This part is the backbone of a small camera quadcopter; all else is fixed to it. Places are (x forward, y left) in mm from the middle of the motor square.
- Motors below at (±41, ±41): four M2 on a 9 mm circle, on its x and y lines; a free hole for the shaft. Lift 3 N each.
- Controller below: M2 at (±18, 0) and (0, ±18), heads flush under the battery.
- Two strap rails above, feet 4.4 wide: M2 at (±18.4, ±18.5), 50 N up on each rail.
- Two camera plates above, 3 thick, at y ±13.5: M2 at x 36.3 and 49.3.
- Guard below: M2 at (0, ±27.2) and (-65.2, ±8.3); 1.9 mm pegs at (4, ±27.2), 1.2 high.
- Battery socket, 5.2 x 10.2, passes through at (-46.6, 0); M2 at y ±8.
- USB board above: M2 threads at (-57.9, ±6.4); its four wires pass down at x -56.5, within y ±2.7.
- Two antenna leads pass down at the tail's edges, from (-55.4, ±11.6) at the top to (-54, ±10.2) at the underside.
- Capacitor below, 8 mm across, on the middle line from x -39.6 to -28.1: it reaches 1.3 mm above the plate's underside.
- Hood: a barbed 3 mm stud at (36.2, 0) that catches under 0.8 mm.
- As light and stiff as possible. 3,000 a year.

Stiffness for little mass points to a flat plate in 7075-T6, 2.5 mm thick, milled from both sides and anodised. The strap pulls hardest: 50 N × 18.5 mm = 925 N mm on two full ribs beside the centre pocket. At the controller's holes these keep 5.8 mm³: at most 160 MPa.

Elsewhere metal can go. Three pockets in the underside, at centre, nose and tail, are 1.7 mm deep and leave a 0.8 mm floor. The hood's stud snaps through that floor. The tail pocket also takes the capacitor, with 0.4 mm to spare above it. All screws keep the full section around them, apart from the shallow seats and the countersinks on top.

The rails' feet stand in seats 0.5 mm deep, and the camera plates in slots 1 mm deep. Both have 0.1 mm of play across, so the seats, not the screws, set the parts straight. The controller's holes are countersunk for flush heads. The guard's pegs enter blind holes, 1.5 mm deep. The socket's window clears its body by 0.3 mm all round.

The part in build123d (millimetres):

```python
"""Top plate."""

import math
from build123d import *

MOTOR_XY = 41
CORNERS = [(1, 1), (1, -1), (-1, -1), (-1, 1)]  # front left, front right, rear right, rear left
MOTORS = [(sx * MOTOR_XY, sy * MOTOR_XY) for sx, sy in CORNERS]
SIDES = (1, -1)
PLATE_T = 2.5
M2 = 2
M2_CLEAR = 2.2
SINK_D = 4.48
MOTOR_PCD = 9  # 14xx motor standard: 4 x M2 on a 9 circle
STACK = 25.5  # whoop standard: 4 x M2 on a 25.5 square, for controller and video unit
STACK_R = STACK / math.sqrt(2)
RAIL_X, RAIL_Y = 18.4, 18.5
TOWER_Y = 27.2
TAIL_X, TAIL_Y = -65.2, 8.3
CAGE_Y = 13.5
CAGE_XS = (36.3, 49.3)
SOCKET_X, SOCKET_SCREW_Y = -46.6, 8
PLATE_NOSE = [(45, 6.5, 2), (48, 10.6, 1.5), (52, 10.6, 1), (52, 16.5, 2), (47, 21.7, 2), (36.6, 23.3, 3.5), (34.6, 28.8, 4)]
ARM_TIP = [(39.3, 34.2, 1.5), (42.6, 34.2, 1.2), (47.8, 39.4, 1.2), (47.8, 42.9, 1), (43.6, 43.6, 2.6), (42.9, 47.8, 1), (39.4, 47.8, 1.2), (34.2, 42.6, 1.2), (34.2, 39.7, 1.5)]
PLATE_EAR = [(11, 21.2, 3.5), (7.2, 25.4, 3), (5.4, 30.3, 1)]
PLATE_TAIL = [(-30.6, 24.2, 4), (-31, 18.4, 2.5), (-45, 13, 6), (-51.8, 11.8, 0.6), (-52, 8, 1.6), (-56.4, 8, 1.6), (-56.8, 11, 0.6), (-68, 11.2, 2.5)]
PLATE_WINDOWS = [[(20.8, 16, 2), (25, 12.5, 2), (28.9, 13.3, 2), (29.1, 21, 1.5), (25.8, 22, 1.5)],
                 [(32, 15.8, 1.5), (43, 16.2, 1.2), (43, 19.2, 1.2), (32, 21.7, 1.8)],
                 [(-32.2, 9.3, 1.1), (-29, 9, 2), (-21, 11, 1.1), (-21, 13.6, 1.1), (-24.3, 14, 2), (-32.2, 12, 1.1)]]
SHAFT_RELIEF = 4.4
SOCKET_CUT, USB_CUT, USB_CUT_X = (5.8, 10.8), (6.4, 8), -57.3  # the wires stand clear of its edges
PLATE_FLOOR = 0.8  # over the pockets in the underside, which take weight off the metal plate
CENTRE_POCKET, NOSE_POCKET = (30, 5), [(42.2, 7, 3), (30, 8.4, 20), (21.2, 11.4, 3)]  # (side, corner radius); outline
TAIL_POCKET = [(-21.2, 7.5, 3), (-42.2, 7.5, 3)]  # it leaves a wall of 1.5 beside the rear windows
RAIL_SEAT, SEAT_PLAY = 0.5, 0.1  # the rails' feet and the camera plates' keys stand in seats
CAGE_KEY = (39.8, 45.8)
CAGE_SLOT = (8.8, 1)
PEG_X = 4
PEG_HOLE = 1.5
STUD_X = 36.2
STUD_D = 3
CAGE_T = 3
RAIL = [(21, -RAIL_SEAT, 0), (21, 3.7, 0), (14.6, 3.7, 1.6), (11.2, 7, 1.5)]
RAIL_ARCH = [(8.8, 4.4, 1.6), (13.2 + RAIL_SEAT, -RAIL_SEAT, 0)]
RAIL_W = 4.4
USB_SCREW = (3.3, 6.4)  # two screws through its shoulders bear the plug's forces
USB_X = -61.2
UP = (Align.CENTER, Align.CENTER, Align.MIN)


def polar(radius, angle):
    return radius * math.cos(math.radians(angle)), radius * math.sin(math.radians(angle))


def both_y(half):
    """A row of points and its mirror image in y, as one closed outline."""
    return [*half, *((p[0], -p[1], *p[2:]) for p in reversed(half) if p[1])]


def other_x(row):
    return [(-p[0], *p[1:]) for p in reversed(row)]


def outline(points, plane=Plane.XY):
    """The face inside a closed row of (x, y) or (x, y, corner radius)."""
    at, corners = [Vector(p[0], p[1]) for p in points], []
    for k, p in enumerate(points):
        back, on = (at[k - 1] - at[k]).normalized(), (at[(k + 1) % len(at)] - at[k]).normalized()
        radius, half = p[2] if len(p) > 2 else 0, math.radians(back.get_angle(on)) / 2
        reach = radius / math.tan(half)
        corners.append((at[k] + back * reach, at[k] + (back + on).normalized() * (radius / math.sin(half) - radius) if radius else None, at[k] + on * reach))
    edges = []
    for k, ((a, mid, b), following) in enumerate(zip(corners, corners[1:] + corners[:1])):
        assert (following[0] - b).dot(at[(k + 1) % len(at)] - at[k]) > 1e-3, f"no room for the radius at {points[k]}"
        edges += ([Edge.make_three_point_arc(a, mid, b)] if mid else []) + [Edge.make_line(b, following[0])]
    face = Face(Wire(edges))
    return plane * (face if face.normal_at().Z > 0 else -face)


def slab(x, y, length, width, radius):
    """A rectangle with round corners about (x, y)."""
    return outline([(x + sx * length / 2, y + sy * width / 2, radius) for sx, sy in CORNERS])


def plate_outline():
    return both_y(PLATE_NOSE + ARM_TIP + PLATE_EAR + other_x(PLATE_EAR) + other_x(ARM_TIP) + PLATE_TAIL)


def plate_holes():
    motors = [(x + dx, y + dy) for x, y in MOTORS for dx, dy in (polar(MOTOR_PCD / 2, a) for a in range(0, 360, 90))]
    left = [(RAIL_X, RAIL_Y), (-RAIL_X, RAIL_Y), (0, TOWER_Y), (TAIL_X, TAIL_Y), (SOCKET_X, SOCKET_SCREW_Y), *((x, CAGE_Y) for x in CAGE_XS)]
    return motors + both_y(left)


STACK_HOLES = [polar(STACK_R, a) for a in range(0, 360, 90)]
USB_TAPS = both_y([(USB_X + USB_SCREW[0], USB_SCREW[1])])
PEGS = both_y([(PEG_X, TOWER_Y)])


def plate_windows():
    windows = [outline([(x, side * y, r) for x, y, r in window]) for window in PLATE_WINDOWS for side in SIDES]
    return windows + [slab(SOCKET_X, 0, *SOCKET_CUT, 1.1), slab(USB_CUT_X, 0, *USB_CUT, 1.5)]


def plate_pockets():
    side, radius = CENTRE_POCKET
    return [slab(0, 0, side, side, radius), outline(both_y(NOSE_POCKET)), outline(both_y(TAIL_POCKET))]


def plate_seats():
    """The seats in the plate's top, each with its depth."""
    heel, toe = RAIL_ARCH[1][0] - RAIL_SEAT - 1, RAIL[0][0] + SEAT_PLAY / 2
    rails = [(slab(sx * (heel + toe) / 2, sy * RAIL_Y, toe - heel, RAIL_W + SEAT_PLAY, 1.05), RAIL_SEAT) for sx, sy in CORNERS]
    return rails + [(slab(sum(CAGE_KEY) / 2, side * CAGE_Y, CAGE_SLOT[0], CAGE_T + SEAT_PLAY, 1.05), CAGE_SLOT[1]) for side in SIDES]


with BuildPart() as plate:
    with BuildSketch():
        add(outline(plate_outline()))
        add(plate_windows(), mode=Mode.SUBTRACT)
    extrude(amount=PLATE_T)
    with BuildSketch():
        add(plate_pockets())
    extrude(amount=PLATE_T - PLATE_FLOOR, mode=Mode.SUBTRACT)
    for seat, depth in plate_seats():
        with BuildSketch(Plane.XY.offset(PLATE_T)):
            add(seat)
        extrude(amount=-depth, mode=Mode.SUBTRACT)
    with Locations(Plane.XY.offset(PLATE_T)):
        with Locations(*plate_holes()):
            Hole(M2_CLEAR / 2)
        with Locations(*MOTORS):
            Hole(SHAFT_RELIEF / 2)
        with Locations(*USB_TAPS):
            Hole(M2 / 2)
        with Locations((STUD_X, 0)):
            Hole(STUD_D / 2)
        with Locations(*STACK_HOLES):
            CounterSinkHole(M2_CLEAR / 2, SINK_D / 2, counter_sink_angle=90)
    with Locations(*PEGS):
        Cylinder(M2_CLEAR / 2, PEG_HOLE, align=UP, mode=Mode.SUBTRACT)

result = plate.part
```
